This is the driven wheel of a rover's steering, eight a year. It turns a road wheel through ±90° and must also end the travel about 2° beyond.

Heights are from the casing's floor, on the steering axis. The spindle's square, 7.96 mm across flats, stands up to 6.05 mm. A screw head 12 mm across closes it there. The inner ring of the spindle's 10 x 19 bearing lies level with the floor. Four screw heads, 1.4 mm high, stand on the floor on a 29 mm circle. A fixed 3 mm pin, 14.5 mm from the axis, reaches 4.7 mm up. With the wheel straight ahead, one flat of the square faces this pin.

The pinion has 18 teeth of module 1 at 20°. It sits 45 mm away and spans 0.6 to 6.0 mm. The casing leaves a radius of 38 mm and a height of 8.3 mm, but two screw heads, 9.7 mm from the axis, hang from its lid down to 6.7 mm. Peak torque is 1.8 N m. Keep it light; it runs dry and shut in.

A centre distance of 45 mm with an 18-tooth pinion of module 1 leaves 72 teeth, a 4:1 ratio and a tip diameter of 74 mm, which fits the 38 mm radius.

At 1.8 N m the tooth force is 1.8/0.036 = 50 N. On a 3.9 mm face that bends the teeth with about 30 MPa, so 7075 aluminium does and saves mass against steel. The blank is turned, the square broached and the teeth hobbed. Then the gear is anodised, as bare aluminium teeth gall when they run dry.

A 12.8 mm hub lifts the toothed plate to 2.1 mm, which clears the screw heads by 0.7 and rests on the bearing's inner ring. The 8 mm square drives without a key.

The fixed pin runs in an arc slot 3.2 mm wide that ends the travel at ±92°. At peak torque the pin takes 1.8/0.0145 = 124 N. Nine 14 mm holes lighten the plate. They leave 1.9 mm to the slot and 2.75 mm under the tooth roots.

The model, in FreeCAD:

```python
"""Steering gear. Here z is counted from the ground; the casing's floor lies at CASE_IN, z = 144.5."""

import math
import FreeCAD as App
import Part
from FreeCAD import Vector

DOWEL_D = 3
STOP_PLAY = 0.2  # a stop's slot is this much wider than its pin
CASE_Z = 143
CASE_FLOOR = 1.5
CASE_IN = CASE_Z + CASE_FLOOR
POST_PCD = 29
COLLAR_D = 12.8
SQUARE = 8
GEAR_MODULE = 1
GEAR_TEETH = 72
BACKLASH = 0.1
GEAR_Z, GEAR_TOP, GEAR_HOLES, GEAR_HOLE_D, GEAR_HOLE_PCD = 146.6, 150.5, 9, 14, 50
OVERRUN = 2
STEER_RANGE = (-90, 90)


def polar(r, angle, z):
    return Vector(r * math.cos(math.radians(angle)), r * math.sin(math.radians(angle)), z)


def circle_of(pcd, n, z, start=0):
    return [polar(pcd / 2, start + k * 360 / n, z) for k in range(n)]


def stop_slot(z, r, start, end, pin=DOWEL_D):
    """The slot in which a stop pin runs from one angle to the other."""
    slack = math.degrees(STOP_PLAY / 2 / r)
    start, end = start + slack, end - slack
    middle = (start + end) / 2
    half_width = (pin + STOP_PLAY) / 2
    inner, outer = r - half_width, r + half_width
    end_cap = polar(r, end, z) + polar(half_width, end + 90, 0)
    start_cap = polar(r, start, z) + polar(half_width, start - 90, 0)
    arcs = [
        Part.Arc(polar(outer, start, z), polar(outer, middle, z), polar(outer, end, z)),
        Part.Arc(polar(outer, end, z), end_cap, polar(inner, end, z)),
        Part.Arc(polar(inner, end, z), polar(inner, middle, z), polar(inner, start, z)),
        Part.Arc(polar(inner, start, z), start_cap, polar(outer, start, z)),
    ]
    return Part.Face(Part.Wire([arc.toShape() for arc in arcs]))


def gear_outline(teeth, z):
    """Involute teeth of 20 degrees, the first on +x."""
    pitch = GEAR_MODULE * teeth / 2
    base, root, tip = pitch * math.cos(math.radians(20)), pitch - 1.25 * GEAR_MODULE, pitch + GEAR_MODULE
    roll = lambda r: math.degrees(math.tan(math.acos(base / r)) - math.acos(base / r))
    half = lambda r: math.degrees((math.pi * GEAR_MODULE / 2 - BACKLASH) / 2 / pitch) + roll(pitch) - roll(r)
    flank = (root + tip) / 2
    arcs = []
    for k in range(teeth):
        middle = k * 360 / teeth
        gap = middle + 180 / teeth
        following = middle + 360 / teeth
        root_1, flank_1, tip_1 = [polar(r, middle - half(r), z) for r in (root, flank, tip)]
        root_2, flank_2, tip_2 = [polar(r, middle + half(r), z) for r in (root, flank, tip)]
        arcs.append(Part.Arc(root_1, flank_1, tip_1))
        arcs.append(Part.Arc(tip_1, polar(tip, middle, z), tip_2))
        arcs.append(Part.Arc(tip_2, flank_2, root_2))
        arcs.append(Part.Arc(root_2, polar(root, gap, z), polar(root, following - half(root), z)))
    return Part.Face(Part.Wire([arc.toShape() for arc in arcs]))


STEER_STOP = (POST_PCD / 2, 0)

thickness = Vector(0, 0, GEAR_TOP - GEAR_Z)
gear = gear_outline(GEAR_TEETH, GEAR_Z).extrude(thickness)
collar = Part.makeCylinder(COLLAR_D / 2, GEAR_Z - CASE_IN, Vector(0, 0, CASE_IN))
gear = gear.fuse(collar).removeSplitter()

square = Part.makeBox(SQUARE, SQUARE, GEAR_TOP - CASE_IN, Vector(-SQUARE / 2, -SQUARE / 2, CASE_IN))
holes = [Part.makeCylinder(GEAR_HOLE_D / 2, GEAR_TOP - GEAR_Z, p) for p in circle_of(GEAR_HOLE_PCD, GEAR_HOLES, GEAR_Z)]
slot = stop_slot(GEAR_Z, STEER_STOP[0], STEER_RANGE[0] - OVERRUN, STEER_RANGE[1] + OVERRUN).extrude(thickness)
gear = gear.cut([square, slot] + holes)

result = gear.removeSplitter()
Part.show(result)
```
